- Joins two swing plates of a robot's tilting head and carries a slewing drive at its middle.
- Datum: the beam's middle, on its front face.
- The swing plates' inner faces are 1,445 apart.
- The drive's round plate, 300 across with an open centre, is welded to the front face.
- A cylinder's two lugs are welded to the rear face beside the middle. It pushes or pulls with up to 31.4 kN, front to back while the head is level. As the head tilts, by up to 90°, this force turns to upright on the beam.
- The mast begins 125 behind the front face, and a 20 mm hose bundle drops in between.
- A 6 mm lead must get from behind, 230 right of the middle, to the drive's open centre. Grommets for it fit 20 mm holes.
- Wet surroundings; 30 a year.

The cylinder governs. 31.4 kN at the middle of 1,445 mm bends the beam with 11.3 kNm, about its weaker axis while the head is level. Partway through the tilt the same moment bends it about both axes at once, and a corner sees the most at about 30°.

An 80 × 120 × 6 mm tube in S355 sees about 210 MPa on its plain section with the head level, and about 250 MPa with it tilted. At the lead's hole in the middle it would see about 240 and 280 MPa, even without counting the drive's plate welded over it. Yield is 355 MPa. A 4 mm wall would reach 290 MPa on the plain section with the head level and about 350 MPa with it tilted, which is practically yield.

The 80 mm side lies front to back and leaves 45 mm to the mast for the hoses. The 120 mm side stands upright and gives the drive's plate a broad face to weld to.

The lead runs inside the tube, out of the spray. It enters by a 20 mm hole in the rear wall at 230 mm and leaves by another in the front wall at the middle. The tube is sawn square and drilled.

CAD program (CadQuery, mm):

```python
"""Cross beam. Its origin lies on the tube's axis, 40 behind the datum on the front face; x runs right, y back and z up."""

import cadquery as cq

ARM_TUBE = (80, 120, 4)
SIDE_TUBE_X = 785
SIDE_TUBE_IN = SIDE_TUBE_X - ARM_TUBE[0] / 2
BUSH_FLANGE_T = 5
PIVOT_SHIM_T = 2
PIVOT_PLAY = 0.5
SWING_T, SWING_X = 15, SIDE_TUBE_IN - BUSH_FLANGE_T - PIVOT_SHIM_T - PIVOT_PLAY
CROSS_TUBE = (80, 120, 6)
WAY_D = 20
WAY_X = 230


def box_tube(size, length):
    """A hollow section along x, about the origin."""
    width, height, wall = size
    outer = cq.Workplane("XY").box(length, width, height).edges("|X").fillet(2 * wall)
    inner = (
        cq.Workplane("XY")
        .box(length, width - 2 * wall, height - 2 * wall)
        .edges("|X")
        .fillet(wall)
    )
    return outer.cut(inner)


width, height, wall = CROSS_TUBE
front_hole = cq.Workplane("XZ", origin=(0, -width / 2, 0)).circle(WAY_D / 2).extrude(-wall)
back_hole = cq.Workplane("XZ", origin=(WAY_X, width / 2, 0)).circle(WAY_D / 2).extrude(wall)

result = box_tube(CROSS_TUBE, 2 * (SWING_X - SWING_T)).cut(front_hole).cut(back_hole)
```
